Needed: 240,000 small bevel pinions a year, to drive toy drone rotors from brushed motors. Distances in mm from the point where the two axes cross at 90°, along the motor shaft.
- Mate: an acetal gear, 22 teeth, module 0.4, 20° pressure angle, profile shift −0.2, backlash 0.12, outer radius 4.4. The rotor must turn 1.83 times slower than the motor.
- The gear's hub, 1.6 in radius, crosses in front and must not be touched.
- Motor shaft: 1.0 diameter over its knurl, end at 2.55. The motor's front boss is at 5.05.
- Surrounding bore: 6.6 diameter.
- Load: 1.2 mN·m at 25,900 rpm in hover, 2.1 mN·m at most.
- It is pressed on by hand tool, with no gauge for depth.

The ratio against 22 teeth gives 12. On a bevel of this cone angle, 12 teeth behave like 12 / cos 28.6° = 13.7 on a spur gear, fewer than the 17 that escape undercut. A profile shift of +0.2 makes up for it and matches the gear's −0.2.

PA6 runs well against acetal, better than acetal on itself, and moulds these teeth in one shot. They draw toward their apex, so the mould needs no slide.

Depth on the shaft sets the mesh, so the bore is blind: its floor lies at 2.55 mm and the shaft bottoms there. The bore is 0.92 mm, 0.08 under the knurl's crests. The 2.5 mm hub runs from 2.0 to 4.9 mm, which leaves 0.15 mm to the motor's boss and 0.39 mm to the gear's hub. The gate is in the middle of the nose, and its scar fits in that second gap.

CAD program (build123d, mm):

```python
"""Pinion."""

from functools import cache
from math import acos, asin, atan, atan2, cos, pi, radians, sin, sqrt, tan
from build123d import *

SIDES = (1, -1)
FRAME_IN = 20.5
FRAME_OUT = 85
ROTOR_X = (FRAME_IN + FRAME_OUT) / 2
MOTOR_SHAFT_D = 1
MOTOR_SHAFT_OUT = 3
MOTOR_X = ROTOR_X - 5.55  # front face of the can
MODULE, PINION_TEETH, GEAR_TEETH, SHIFT, BACKLASH, PRESSURE_ANGLE, DEDENDUM = 0.4, 12, 22, 0.2, 0.12, 20, 1.4
GEAR_R, TOOTH_IN = MODULE * GEAR_TEETH / 2, 3
PINION_HUB_D = 2.5
PINION_BACK = 4.9
PINION_NOSE = 2
PINION_FLOOR = ROTOR_X - MOTOR_X - MOTOR_SHAFT_OUT  # the motor's shaft bottoms here, which sets the mounting distance
KNURL_FIT = 0.08
PINION_BORE = MOTOR_SHAFT_D - KNURL_FIT


def lead_in(d, mouth, way, size=0.3):
    """The chamfer at the mouth of a bore on the z axis that runs the given way."""
    return Solid.make_cone(d / 2 + size, d / 2 - 0.1, size + 0.1, Plane((0, 0, mouth), x_dir=(1, 0, 0), z_dir=(0, 0, way)))


def rod(d, start, end):
    run = Vector(end) - Vector(start)
    return Solid.make_cylinder(d / 2, run.length, Plane(start, z_dir=run))


def toothed_cone(teeth, mate, shift, near, far, phase):
    """Spherical involute bevel teeth about z, with the apex at the origin, between two planes."""
    pitch, slant = atan2(teeth, mate), MODULE * sqrt(teeth ** 2 + mate ** 2) / 2
    base = asin(sin(pitch) * cos(radians(PRESSURE_ANGLE)))
    root, tip = pitch - atan(MODULE * (DEDENDUM - shift) / slant), pitch + atan(MODULE * (1 + shift) / slant)

    def roll(cone):
        swing = acos(min(cos(cone) / cos(base), 1))
        return swing / sin(base) - atan(tan(swing) / sin(base))

    def point(tooth, side, cone, z):
        half = (pi / 2 + 2 * shift * tan(radians(PRESSURE_ANGLE)) - BACKLASH / MODULE / 2) / teeth + roll(pitch) - roll(cone)
        turn = radians(phase) + 2 * pi * tooth / teeth + side * half
        return z * tan(cone) * cos(turn), z * tan(cone) * sin(turn)

    low = max(root, base)
    with BuildPart() as cone:
        for z in (near, far):
            with BuildSketch(Plane.XY.offset(z)):
                with BuildLine():
                    for k in range(teeth):
                        for s in SIDES:
                            ThreePointArc(*[point(k, s, angle, z) for angle in (low, (low + tip) / 2, tip)])
                            if low > root:
                                Line(point(k, s, root, z), point(k, s, low, z))
                        Line(point(k, -1, tip, z), point(k, 1, tip, z))
                        Line(point(k, 1, root, z), point(k + 1, -1, root, z))
                make_face()
        loft(ruled=True)
    return cone.part


@cache
def make_pinion():
    with BuildPart() as pinion:
        add(toothed_cone(PINION_TEETH, GEAR_TEETH, SHIFT, TOOTH_IN, GEAR_R, 0))
        add(rod(PINION_HUB_D, (0, 0, PINION_NOSE), (0, 0, PINION_BACK)))
        add([rod(PINION_BORE, (0, 0, PINION_FLOOR), (0, 0, PINION_BACK)), lead_in(PINION_BORE, PINION_BACK, -1, 0.15)], mode=Mode.SUBTRACT)
    return pinion.part


result = make_pinion()
```
